- Job: stiffen the rim of a drone's thin canopy and lock it to the fuselage, so that the battery can be changed without tools.
- Canopy: 0.85 mm plastic, open at its front and rear ends, with a flat rim 319 mm long. Inside, it is about 97 mm wide at the rear, 94 at 128 mm forward, 83 at 224 mm and 46 at the front.
- Front: the fuselage has a pocket under a lip, 20.4 mm wide and 9 mm deep, starting 320 mm from the hatch's rear edge. The lip's underside is 2.2 mm above the plane on which the rim rests. The canopy tips in there, rear end last.
- Rear: a bought ball stud with a 4 mm shank, on the centreline, 6.4 mm from the hatch's rear edge. It lets go at about 13 N.
- Electronics stand up through the rim's plane, so the middle must stay open.
- A compass is close by: nothing magnetic.
- Outdoors, dust and dew. 500 a year.

The canopy is too thin to hold a lock by itself, so it gets a flat ring glued inside its rim. I cut it by laser from 2 mm plywood and varnish it against dew. Plywood is light, glues well and leaves the compass alone.

The outline follows the canopy's inside with almost no gap, which also holds the sheet to its shape. The sides are only about 6 mm wide, to leave the middle open for the electronics. The end bars are wider, about 20 mm at the rear and 19 mm in front, because the locking forces enter there. The lock's 13 N bends the rear bar's free span of 97 mm with 13 × 97 / 4 = 315 N mm. With a bar of 12 mm, the 7.4 mm of width left beside the ball's hole (7.4 × 2² / 6 = 4.9 mm³) would see 64 MPa, where thin birch plywood breaks at about 65 along its face grain and near 10 across it. The bar of 20 mm keeps 15.4 mm there (10.3 mm³) and sees 31 MPa. That holds only along the grain, so the sheet is laid with its face grain across the canopy. The tongue in front then bends across the grain, but even the whole 13 N at its tip would give it only 13 × 8.4 / 13.3 = 8 MPa.

In front a tongue 20 mm wide reaches 8 mm past the hatch's end and goes under the lip. Its corners are rounded by 4 mm, so it finds the pocket as the canopy tips in. At the rear a 4.2 mm hole takes the ball's shank with glue. One hand lifts the rear, and no loose fastener can be lost in the grass.

The model, in build123d:

```python
"""Canopy frame. Glued inside the canopy's rim. Its tongue goes under the nose's lip and its rear snaps down, so that no magnet is near the compass"""

import math
from build123d import *

CUT = Mode.SUBTRACT
GLUE = 0.1
THIN_PLY = 2
POD = [(485, 50, 64, 7, 57), (479, 40, 72, 16, 57), (460, 27, 85, 28, 57), (425, 16, 105, 38, 57), (352, 5, 140, 45, 60), (260, 0, 169, 50, 66),
       (185, -1.5, 178, 53, 70), (110, -1.5, 174, 54, 70), (0, -1.5, 164, 52, 72), (-100, 4, 155, 47, 73), (-170, 10, 144, 43, 71), (-230, 15, 122, 41, 64),
       (-275, 18, 84, 38, 50), (-324, 21, 51, 34, 37), (-400, 25, 59, 28, 42), (-560, 30, 67, 19, 49), (-690, 29, 77, 17, 54), (-760, 27, 81, 15, 56), (-822, 26, 82, 10, 56)]
POD_FULL = 2.4
ROOM_Y = (-803, 469)
SILL_Y, SILL_Z, SILL_SLOPE, CANOPY_L, CANOPY_T = 120, 121, 6, 320, 0.85
FRAME_BARS = (20, 16)  # rear and front; the plywood's face grain runs along them, in x
CANOPY_TONGUE = (20, 8)
BALL_Y = 6.4
BALL_SHANK = 4
SILL_AT = Location((0, SILL_Y, SILL_Z), (-SILL_SLOPE, 0, 0))


def arcs(points):
    """Arcs through an odd number of points."""
    for k in range(0, len(points) - 2, 2):
        ThreePointArc(*points[k:k + 3])


def even(rows, count):
    """Rows on curves that pass through the given ones and never overshoot them, closer together where they bend."""
    steps = [max(abs(v - u) for u, v in zip(a, b)) ** 0.6 for a, b in zip(rows, rows[1:])]
    rates = [[(v - u) / h for u, v in zip(a, b)] for a, b, h in zip(rows, rows[1:], steps)]
    slopes = [rates[0], *([2 * p * q / (p + q) if p * q > 0 else 0 for p, q in zip(a, b)] for a, b in zip(rates, rates[1:])), rates[-1]]
    out = []
    for i in range(count):
        s, k = i * sum(steps) / (count - 1), 0
        while k < len(steps) - 1 and s > steps[k]:
            s, k = s - steps[k], k + 1
        t, h = s / steps[k], steps[k]
        out.append([(1 + 2 * t) * (1 - t) ** 2 * a + t * (1 - t) ** 2 * h * p + t * t * (3 - 2 * t) * b + t * t * (t - 1) * h * q
                    for a, b, p, q in zip(rows[k], rows[k + 1], slopes[k], slopes[k + 1])])
    return out


def row_at(rows, station):
    """The row at a station between the given ones."""
    fine = sorted(even(rows, 300))
    a, b = next((a, b) for a, b in zip(fine, fine[1:]) if b[0] >= station - 1e-6)
    return [u + (v - u) * (station - a[0]) / (b[0] - a[0]) for u, v in zip(a, b)]


def pod_rows(wall):
    """The pod's rows, moved in by a wall."""
    rows, out = even(POD, 48), []
    for k, (y, belly, back, half, widest) in enumerate(rows):
        a, b = rows[max(k - 1, 0)], rows[min(k + 1, len(rows) - 1)]
        step = [wall * math.hypot(1, (b[i] - a[i]) / (b[0] - a[0])) for i in (1, 2, 3)]
        if wall <= 0 or y < ROOM_Y[1] + 5:
            out.append((y, belly + step[0], back - step[1], half - step[2], widest))
    return out


def pod_beam(y, z, wall):
    """Half the pod's width at a place, inside a wall."""
    _, belly, back, half, widest = row_at(pod_rows(wall), y)
    share = (z - widest) / ((back if z > widest else belly) - widest)
    return half * max(1 - share ** POD_FULL, 0) ** (1 / POD_FULL)


stations = [0.4 + (CANOPY_L - 0.8) * share for share in (0, 0.2, 0.4, 0.55, 0.7, 0.8, 0.88, 0.94, 1)]
side = []
for y in stations:
    top = (SILL_AT * Pos(0, y, THIN_PLY)).position
    side.append((pod_beam(top.Y, top.Z, CANOPY_T) - 0.03, y))
window = [(x - 6, min(max(y, FRAME_BARS[0]), CANOPY_L - FRAME_BARS[1])) for x, y in (side[0], side[2], side[4], side[6], side[7])]
with BuildPart() as frame:
    with BuildSketch():
        for points, mode in ((side, Mode.ADD), (window, CUT)):
            with BuildLine():
                for way in (1, -1):
                    arcs([(way * x, y) for x, y in points])
                for x, y in (points[0], points[-1]):
                    Line((-x, y), (x, y))
            make_face(mode=mode)
        with Locations((0, CANOPY_L)):
            RectangleRounded(CANOPY_TONGUE[0], 2 * CANOPY_TONGUE[1], 4)
        with Locations((0, BALL_Y)):
            Circle(BALL_SHANK / 2 + GLUE, mode=CUT)
    extrude(amount=THIN_PLY)

result = frame.part
```
